- Closes the top of the sheet-steel housing round the shoulder motors of a bench robot.
- Datum: shoulder axis at x = 0, y = 0; z = 0 at the housing shell's level rim.
- The shell's outer sides lie at y = ±65 mm from x = -113. Its nose is a half round of 65 mm radius about the axis.
- The rim is level as far as x = 3.2, then falls forwards at 62° to the horizontal.
- A connector panel lies 0.3 mm under the rim. A cable chain rises through it at x = -96 to -60, y = ±36.5; on it a 15-pin socket sits at x = -38, and four air fittings with 14 mm hexagons at x = -16, y = ±10 and ±30.
- For service, roof and shell lift 75 mm together and then draw forwards, with every line still connected.
- Workshop dust, knocks and leaning hands.
- 300 a year.

The service move settles the shape. Lines stay connected while the roof draws forwards, so the opening for them can't be a closed window. I cut a notch 82 mm wide that runs out through the back edge. It ends at x = -6, about 2 mm ahead of the fittings' hexagons, and leaves a 24 mm strip on each side.

Level top and slope are one piece of 1.2 mm DC01 steel, laser-cut and bent once at x = 4 with a 2.4 mm outside radius. Two pieces would put a weld across the most visible edge.

A sloping plane cuts a round nose in an ellipse, so the front of the blank is elliptical: half-width 65 mm across, and 65/cos 62° = 138 mm down the slope. After bending, its edge follows the shell's nose. The roof is welded to the shell and powder-coated with it, so it needs no screw holes or flanges.

The part in build123d (millimetres):

```python
"""Upper roof. Here z = 0 is the bench, not the shell's rim; the level rim lies at z = 545.8."""

import math
from build123d import *

SKIN = 1.2
FIT = 0.3
NOSE = 65
CARRIAGE_BACK = -113
CARRIAGE_TOP = 547
SLOPE_X = 4
SLOPE = 62
SERVICE_Z = CARRIAGE_TOP - SKIN - FIT
FITTING_X = -16
TOP_NOTCH = 41
LEFT = (0, 1, 0)
CUT = Mode.SUBTRACT
ALONG = Plane.XZ


def contour(corners):
    """A closed wire through corners (u, v), or (u, v, radius) where they are rounded."""
    spans = []
    for before, corner, after in zip([corners[-1], *corners], corners, [*corners[1:], corners[0]]):
        point = Vector(*corner[:2])
        back, on = (Vector(*before[:2]) - point).normalized(), (Vector(*after[:2]) - point).normalized()
        radius, half = corner[2] if len(corner) > 2 else 0, math.radians(back.get_angle(on)) / 2
        leg = radius / math.tan(half)
        spans.append((point + back * leg, point + (back + on).normalized() * (radius / math.sin(half) - radius), point + on * leg) if radius else (point,))
    edges = []
    for span, following in zip(spans, [*spans[1:], spans[0]]):
        if len(span) == 3:
            edges.append(Edge.make_three_point_arc(*span))
        if (following[0] - span[-1]).length > 1e-6:
            edges.append(Edge.make_line(span[-1], following[0]))
    return Wire(edges)


def outline(*corners):
    face = Face(contour(list(corners)))
    return face if face.normal_at().Z > 0 else -face


def window(u0, u1, v0, v1, radius=0):
    return outline(*[(u, v, radius) for u, v in ((u0, v0), (u1, v0), (u1, v1), (u0, v1))])


def folded(corners, thickness):
    """The section of a folded sheet. Its one face runs through the corners, each with that face's radius; the metal lies to the left."""
    points, other = [Vector(*c[:2]) for c in corners], []
    lefts = [Vector(0, 0, 1).cross(b - a).normalized() for a, b in zip(points, points[1:])]
    for corner, point, before, after in zip(corners, points, [lefts[0], *lefts], [*lefts, lefts[-1]]):
        moved = point + (before + after) * (thickness / (1 + before.dot(after)))
        other.append((moved.X, moved.Y, corner[2] - math.copysign(thickness, before.cross(after).Z)) if len(corner) > 2 else (moved.X, moved.Y))
    return outline(*corners, *other[::-1])


def pad(sketch, start, end, mode=Mode.ADD, plane=Plane.XY):
    """Extrudes a sketch between two heights above a plane."""
    extrude(plane.offset(start) * sketch, amount=end - start, dir=plane.z_dir, mode=mode)


def slope_height(x):
    return CARRIAGE_TOP - (x - SLOPE_X) * math.tan(math.radians(SLOPE))


with BuildPart() as roof:
    pad(folded([(NOSE + 5, slope_height(NOSE + 5)), (SLOPE_X, CARRIAGE_TOP, 2 * SKIN), (CARRIAGE_BACK, CARRIAGE_TOP)], SKIN), -NOSE, NOSE, plane=ALONG)
    down = Vector(math.cos(math.radians(SLOPE)), 0, -math.sin(math.radians(SLOPE)))
    face = Plane((0, 0, slope_height(0)), x_dir=down, z_dir=down.cross(Vector(LEFT)))
    with BuildSketch(face.offset(1)):  # the slope follows the round nose
        with Locations((14, 0)):
            Rectangle(200, 3 * NOSE, align=(Align.MIN, Align.CENTER))
        Ellipse(NOSE / down.X, NOSE, mode=CUT)
    extrude(amount=-4, mode=CUT)
    pad(window(CARRIAGE_BACK - 5, FITTING_X + 10, -TOP_NOTCH, TOP_NOTCH, 2), SERVICE_Z, CARRIAGE_TOP, CUT)

result = roof.part
```
